Inside the rear of a two-phase motor, four supply leads must be joined to four winding ends. Design the board that does it. The centre is the shaft's axis, and angles run from the lead exit.

It lies on a rim about 1.1 wide, an octagon 25 from axis to flats, which supports it out to ±75° but is open for a width of 10 at 0°, where the leads pass. Lugs 2.4 wide and 1.2 high stand on that rim at ±45°. Once the board is wired, varnish bonds it to the rim. A metal boss fills the middle to radius 17.8. Below are coils, 4.1 away; above, 1.75 is free for joints.

The leads are 1.6 over their insulation, and come in two on two at 0° under the board. The winding ends are 0.56 wire from coils at 0°, 90°, -45° and 45°. Each phase carries 2.8 A. A 30 N pull on the leads must not reach the solder. 10,000 a year.

All wires come up from below and are soldered on top, where the joints can be seen and clipped within the 1.75 mm. That makes a flat arc of 0.8 mm FR4: inner radius 19, 1.2 from the metal boss, outer edge on the rim, spanning 150°. Notches 3.2 wide at ±45° drop over the lugs, which locate it. But they are loose by 0.4 a side, so before the varnish sets the board can slide 0.4 / sin 45° = 0.57 inward, and about 0.9 toward the boss if it also turns, until the notches' round corners stop it. An inner radius of 18.2, only 0.4 from the boss, would let it strike; 19 keeps it clear, and still leaves 1.5 of board beside the lead holes.

Lead holes are 1 mm, on radius 21 at ±24° and ±50°. Winding holes are 0.8 mm, on radius 23.9 at ±24° and ±66°, near the rim. The two rings of holes keep thick and thin wires apart. Bare FR4 would join nothing, so the board has 35 µm copper on top, with a 2 mm pad round each hole and a track 2 mm wide from each lead hole to the winding hole on its side: 24° to 24°, and 50° to 66°. The longer track, 6.9 mm, has 1.7 milliohms when cold, so 2.8 A heats it with only 13 mW. The program draws the board without its copper.

For the pull, two 1.5 mm holes stand 3.8 apart beside the bundle, 23.1 from the axis. Lacing tape through them ties the leads to the board before they fan out to their joints.

The part in CadQuery (millimetres):

```python
"""Junction board. Z = 0 is its underside. The leads come in from -X; angles run from there, counterclockwise seen from above."""

import math
import cadquery as cq

FRAME = 56.4
RIM_T = 1.2
LUG_W = 2.4
JUNCTION_T, JUNCTION_IN, JUNCTION_FLAT, JUNCTION_SPAN = 0.8, 19, 25, 75  # 1.2 inside it to the boss, as the board can slide 0.9 until its varnish sets
LEAD_PAD_R, COIL_PAD_R = 21, 23.9
LEAD_PADS = {"red": 50, "blue": -24, "green": -50, "black": 24}
COIL_PADS = {"red": 66, "blue": -24, "green": -66, "black": 24}  # a copper track on top, 2 wide and not drawn, joins the two holes of each colour
LEAD_HOLE, COIL_HOLE = 1, 0.8
LASHING_X, LASHING_HOLE, LASHING_TURNS = -23.1, 1.5, 2  # ties the leads to the board, so that a pull spares their solder
TAPE_T = 0.3
LASHING_T = LASHING_TURNS * TAPE_T
PHASE_WIRE = 1.6


def turned(point, degrees):
    a = math.radians(degrees)
    return (point[0] * math.cos(a) - point[1] * math.sin(a), point[0] * math.sin(a) + point[1] * math.cos(a))


def both_sides(half):
    """A closed outline from its half on +Y."""
    return half + [(x, -y) for x, y in reversed(half) if y]


LASHING_HOLES = both_sides([(LASHING_X, PHASE_WIRE + LASHING_T / 2)])


def lead_pad(colour):
    return turned((-LEAD_PAD_R, 0), LEAD_PADS[colour])


def coil_pad(colour):
    return turned((-COIL_PAD_R, 0), COIL_PADS[colour])


def octagon(flat):
    corner = (flat, flat * math.tan(math.radians(22.5)))
    return [turned(corner, 45 * k) for k in range(8)]


def junction_sector():
    reach = 0.75 * FRAME
    points = [(0, 0)] + [turned((-reach, 0), JUNCTION_SPAN * k / 2) for k in range(-2, 3)]
    return cq.Workplane("XY").polyline(points).close().extrude(JUNCTION_T)


def lug_notches():
    return (
        cq.Workplane("XY")
        .polarArray(JUNCTION_FLAT, 45, 360, 4)
        .rect(2 * RIM_T + 0.4, LUG_W + 0.8)
        .extrude(JUNCTION_T)
        .edges("|Z")
        .fillet(0.5)
    )


board = (
    cq.Workplane("XY")
    .polyline(octagon(JUNCTION_FLAT))
    .close()
    .extrude(JUNCTION_T)
    .cut(cq.Workplane("XY").circle(JUNCTION_IN).extrude(JUNCTION_T))
    .intersect(junction_sector())
    .cut(lug_notches())
)

result = (
    cq.Workplane("XY", origin=(0, 0, JUNCTION_T))
    .add(board.val())
    .pushPoints([lead_pad(colour) for colour in LEAD_PADS])
    .hole(LEAD_HOLE)
    .pushPoints([coil_pad(colour) for colour in COIL_PADS])
    .hole(COIL_HOLE)
    .pushPoints(LASHING_HOLES)
    .hole(LASHING_HOLE)
)
```
